A chain track on a small robot must be lifted in the middle of its top run, and tensioned there. Design the support that does both.

Heights count from the ground, lengths from the robot's middle, and distances out from its centre plane. A welded steel box, 292 long, has its top at 209 and its outer face 203 out. Two M8 jack screws rise from it at ±65, 183 out. Each end of the box has an M8 thread at height 165, 183 out, for locking. On top lies a plastic slide, 276 long, 20 wide and 10 thick, centred 165 out, with M5 screws at −100, 0 and 100; its underside is nominally at 275. It must move 10 down and 30 up. The chain presses down with about 330 N, half near each end, around ±123. Mud and water get everywhere. 40 a year.

An upside-down U over the box gives a flat top for the slide and two legs that guide it up and down. One blank and two bends make it, which suits 40 a year. Clamp screws would scrape paint off the legs at every adjustment, so I use bare 304 stainless.

The legs stand 292 mm apart inside and go over the box. Each has a slot 9 mm wide with 40 mm between its end centres, for the 10 down and 30 up. The bends have 8 mm inside radius, which leaves exactly 276 mm of flat top for the slide. As drawn, the legs have no play on the 292 mm box, and its paint alone makes them bind. Before the bridge is made, they must be set 293 mm apart inside; the clamp screws then draw them against the box, and the flat top grows to 277 mm.

The top is 56 mm wide, from 148 to 204 out, to cover both slide and jack screws. At a jack screw, half the load on a 58 mm lever gives 165 × 58 = 9.6 N m. On a 56 × 2.5 section that is about 164 MPa, even if the legs help nothing, and below the steel's yield.

The model, in CadQuery:

```python
"""Track bridge. Carries the top run of the track. Two jack screws lift it to tension the track, and a screw in each slot clamps it.
Here x runs along the robot from its middle, y up from the ground (the sizes named Z) and z out from the centre plane."""

import cadquery as cq

CLEAR = {3: 3.4, 4: 4.5, 5: 5.5, 6: 6.6, 8: 9, 10: 11}
TRACK_OUT = 165
CHAIN_H = 11.8
TRACK_TOP_Z = 291
GUIDE_T = 10
GUIDE_SCREWS = (-100, 0, 100)
BRIDGE_Z = TRACK_TOP_Z - CHAIN_H / 2 - GUIDE_T
BRIDGE_T, BRIDGE_BEND, BRIDGE_IN, BRIDGE_OUT, BRIDGE_FOOT_Z = 2.5, 8, 148, 204, 124
BRIDGE_DROP, BRIDGE_LIFT = 10, 30  # this travel takes up 28.7 of chain; a pair of links, which can then come out, is 25.4
BOX_L = 292
JACK_OUT = 183
BRIDGE_SCREW_Z = 165

half = BOX_L / 2 + BRIDGE_T
inner = half - BRIDGE_T

# The bent sheet
bridge = (
    cq.Workplane("XY", origin=(0, 0, BRIDGE_IN))
    .polyline([
        (half, BRIDGE_FOOT_Z), (half, BRIDGE_Z), (-half, BRIDGE_Z), (-half, BRIDGE_FOOT_Z),
        (-inner, BRIDGE_FOOT_Z), (-inner, BRIDGE_Z - BRIDGE_T), (inner, BRIDGE_Z - BRIDGE_T), (inner, BRIDGE_FOOT_Z),
    ])
    .close()
    .extrude(BRIDGE_OUT - BRIDGE_IN)
    .edges("|Z and >>Y[-2]").fillet(BRIDGE_BEND)
    .edges("|Z and >Y").fillet(BRIDGE_BEND + BRIDGE_T)
)

# Clamping slots through both legs
slots = (
    cq.Workplane("YZ")
    .center(BRIDGE_SCREW_Z + (BRIDGE_DROP - BRIDGE_LIFT) / 2, JACK_OUT)
    .slot2D(BRIDGE_DROP + BRIDGE_LIFT + CLEAR[8], CLEAR[8])
    .extrude(2 * half, both=True)
)

# Guide screw holes through the top
guide_holes = (
    cq.Workplane("XZ", origin=(0, BRIDGE_Z, 0))
    .pushPoints([(x, TRACK_OUT) for x in GUIDE_SCREWS])
    .circle(CLEAR[5] / 2)
    .extrude(2 * BRIDGE_T, both=True)
)

result = bridge.cut(slots).cut(guide_holes)
```
